Each finger of a small robotic hand swings on one axle, which is held tight in the finger's tongue (bore 1.98 mm, 11.8 mm wide over its bosses) and runs in four ball bearings of 2 mm bore. From the axle's middle, the two that carry the finger span 6 to 8.5 mm on each side, and the two that carry idling tendon pulleys span 9.05 to 11.55 mm and must be kept from sliding off, with no more than 13.5 mm to each side before the next finger's room begins. A blocked finger loads the tongue with 90 N; the hand works indoors, and twenty axles are needed a year.

The bearings fix the diameter at 2 mm, so what remains is strength and how to keep the pulleys on.

Each inner bearing takes 45 N, centred 1.35 mm outside the tongue. That bends the axle with 61 N mm, or about 80 MPa on a 2 mm round, which 303 stainless steel bears easily. It also turns well and doesn't rust from handling.

A head would keep the bearings on its side from being slid on afterwards, so both ends are plain and take an E-clip. The clip grooves are 1.5 mm in diameter and 0.5 wide. They start 11.55 mm from the middle, flush with the outer bearings' faces. They lie outside every bearing, so the thinner section carries no bending.

The axle is 26 mm long. This leaves almost 1 mm beyond each groove to back the clip, and stays inside the 13.5 mm allowed. Chamfers of 0.2 mm lead it into the bores.

The part in CadQuery (millimetres):

```python
"""Knuckle axle."""

import cadquery as cq

AXLE_D = 2
KNUCKLE_AXLE_L = 26
KNUCKLE_CLIP_X = 11.6
EDGE = 0.2
SMALL_CLIP = (1.5, 4, 0.4)
SIDES = (-1, 1)
d = AXLE_D
length = KNUCKLE_AXLE_L
clip_x = KNUCKLE_CLIP_X
clip = SMALL_CLIP

groove, _, thick = clip
pin = (
    cq.Workplane("XY")
    .circle(d / 2)
    .extrude(length / 2, both=True)
    .faces("<Z or >Z")
    .edges()
    .chamfer(EDGE)
)
for s in SIDES:
    ring = (
        cq.Workplane("XY", origin=(0, 0, s * (clip_x + thick / 2)))
        .circle(d)
        .circle(groove / 2)
        .extrude((thick + 0.1) / 2, both=True)
    )
    pin = pin.cut(ring)

result = pin
```
